Needed: the hub that carries two folding blades on each of the drone's motors, 2400 a year. Datum is the motor's top face and axis; the blades lie along x.

Below: a 10 mm spigot rises 3 mm, and four M3 cap screws, heads 5.5 mm across, sit on a 23 mm circle at 45 degrees. The motor's top is 104 mm across and turns with the hub.

Blades: each has a round eye of 15 mm radius, and turns 90 degrees either way about a pivot at x ±34. Eye, sleeve, washers and cushion make a stack 14.6 mm high. A strap, already designed, lies on top and spans both pivots. An M6 x 25 screw goes down through strap and sleeve at each pivot; its head seats 4 mm above the strap's underside.

At 5000 rpm each blade pulls outward with 3.1 kN. Torque peaks at 5.6 N m. Outdoors, in spray.

The pull decides the material: 7075-T6, milled from a block in two set-ups and anodised.

Strap and hub share each blade's 3.1 kN about equally, so 1.55 kN runs through the hub from pivot to pivot. The arms are 18 mm wide and 6 mm thick, all of it thread for the M6 screw, and lie 1 mm above the motor. The base is a 38 mm disc, 4 mm thick. Beside its 10 mm bore it sees 14 MPa of pull, and about 55 MPa with the bending from the 2 mm step between arm and base. That is low for 7075, which suits a part loaded at every flight.

Two posts carry the strap at z 21.6, the height of arm and stack. Their place is tight: they start at x 12, 1 mm outside the screw heads, and end at x 18.5, half a millimetre short of the turning eyes.

CAD program (CadQuery, mm):

```python
"""Propeller hub."""

import cadquery as cq

SIDES = (1, -1)  # the ends toward +x and -x
CLEAR = {3: 3.4, 4: 4.5, 5: 5.5, 6: 6.6}
RUBBER_GAP = 1.6
BLADE_ROOT_T = 12
SHAFT_PILOT = 10
HUB_D, HUB_BASE, HUB_PCD, HUB_W = 38, 4, 23, 18
HUB_POST, HUB_ARM_Z, PIVOT_X = (12, 18.5), (1, 7), 34
BLADE_WASHER_T = 0.5
HUB_H = HUB_ARM_Z[1] + 2 * BLADE_WASHER_T + BLADE_ROOT_T + RUBBER_GAP


def arms(top):
    """The long slot shape from the arms' underside up to top."""
    return (
        cq.Workplane("XY", origin=(0, 0, HUB_ARM_Z[0]))
        .slot2D(2 * PIVOT_X + HUB_W, HUB_W)
        .extrude(top - HUB_ARM_Z[0])
    )


def hub_web(d=HUB_D):
    return (
        cq.Workplane("XY", origin=(0, 0, HUB_ARM_Z[0]))
        .circle(d / 2)
        .extrude(HUB_BASE - HUB_ARM_Z[0])
        .union(arms(HUB_BASE))
        .edges("|Z")
        .filter(lambda e: abs(e.Center().x) < d / 2)
        .fillet(8.5)
    )


middle = (
    cq.Workplane("XY", origin=(0, 0, HUB_BASE))
    .rect(2 * HUB_POST[0], 2 * HUB_W)
    .extrude(HUB_H - HUB_BASE)
)
posts = (
    cq.Workplane("XY", origin=(0, 0, HUB_BASE))
    .pushPoints([(end * (HUB_POST[0] + HUB_POST[1]) / 2, 0) for end in SIDES])
    .rect(HUB_POST[1] - HUB_POST[0], HUB_W)
    .extrude(HUB_H - HUB_BASE)
)

hub = (
    cq.Workplane("XY")
    .circle(HUB_D / 2)
    .extrude(HUB_BASE)
    .union(hub_web())
    .union(arms(HUB_ARM_Z[1]))
    .cut(middle)
    .union(posts)
)

holes = (
    cq.Workplane("XY")
    .pushPoints([(end * PIVOT_X, 0) for end in SIDES])
    .circle(6 / 2)
    .extrude(HUB_H)
)
holes = holes.add(cq.Workplane("XY").circle(SHAFT_PILOT / 2).extrude(HUB_BASE))
holes = holes.add(
    cq.Workplane("XY")
    .polarArray(HUB_PCD / 2, 45, 360, 4)
    .circle(CLEAR[3] / 2)
    .extrude(HUB_BASE)
)

for hole in holes.vals():
    hub = hub.cut(cq.Workplane(obj=hole))

result = hub
```
